A camera stands on a microscope body by a tube 44 across with a foot flange 48 across and 3 thick. This part holds the flange down, centres it, and lets the camera be turned a little when slackened, to square its pixel rows to the scan. The body has four M3 threads at radius 27, at 45 degrees to its sides, and its flat top reaches 32 forward and 35 sideways from the tube's axis. Camera and tube weigh under 1 kg and ride on a focusing slide. Make 60 a year.

Only the flange may take the clamping force, so the ring must never touch the body. Its recess roof bears on the flange 3 up, while its rim ends 0.3 above the body, so all the pull of the four screws goes into the flange.

The recess is 48.1 across and centres the flange in the ring with 0.1 of play. The ring itself has 0.4 of play on its M3 screws, so the tube can stand up to 0.25 off the middle of the four threads. That does no harm, since the tube carries its own lens in parallel light: lens and camera shift together, and the picture stays put. The 44.4 bore clears the tube and leaves a land 1.8 wide all round. The outside is 62, so the ring stays within the body's front edge at 32 and has 2.3 of wall outside the 3.4 screw holes. Above the flange 3 mm of ring remain, 5.7 in all. It is turned and bored from 6061 tube, drilled in a jig and anodised.

CAD program (CadQuery, mm):

```python
"""Camera clamp. Presses the tube's flange down. Slackened, it lets the camera turn until its rows lie along the scan."""

import cadquery as cq

CLEAR = {2: 2.4, 3: 3.4, 4: 4.5, 5: 5.5, 6: 6.6, 8: 9, 12: 13.5}
PLAY = 0.1  # on the diameter, between the tube's flange and the recess
EDGE = 0.5  # chamfer on turned edges
TUBE_D = 44
TUBE_SCREWS = (27, 45, 360, 4)  # radius, start angle, angle covered, count
TUBE_FLANGE, CAMERA_CLAMP = (48, 3), (62, 6)  # across, and height of the top above the body

(across_it, top), (flange, seat) = CAMERA_CLAMP, TUBE_FLANGE
rim, recess, bore, gap = across_it / 2, (flange + PLAY) / 2, TUBE_D / 2 + 0.2, 0.3

ring = (
    cq.Workplane("XZ")
    .polyline([(recess, gap), (rim, gap), (rim, top - EDGE), (rim - EDGE, top), (bore, top), (bore, seat), (recess, seat)])
    .close()
    .revolve(360, (0, 0, 0), (0, 1, 0))
)
screws = cq.Workplane("XY").polarArray(*TUBE_SCREWS).circle(CLEAR[3] / 2).extrude(top)

result = ring.cut(screws)
```
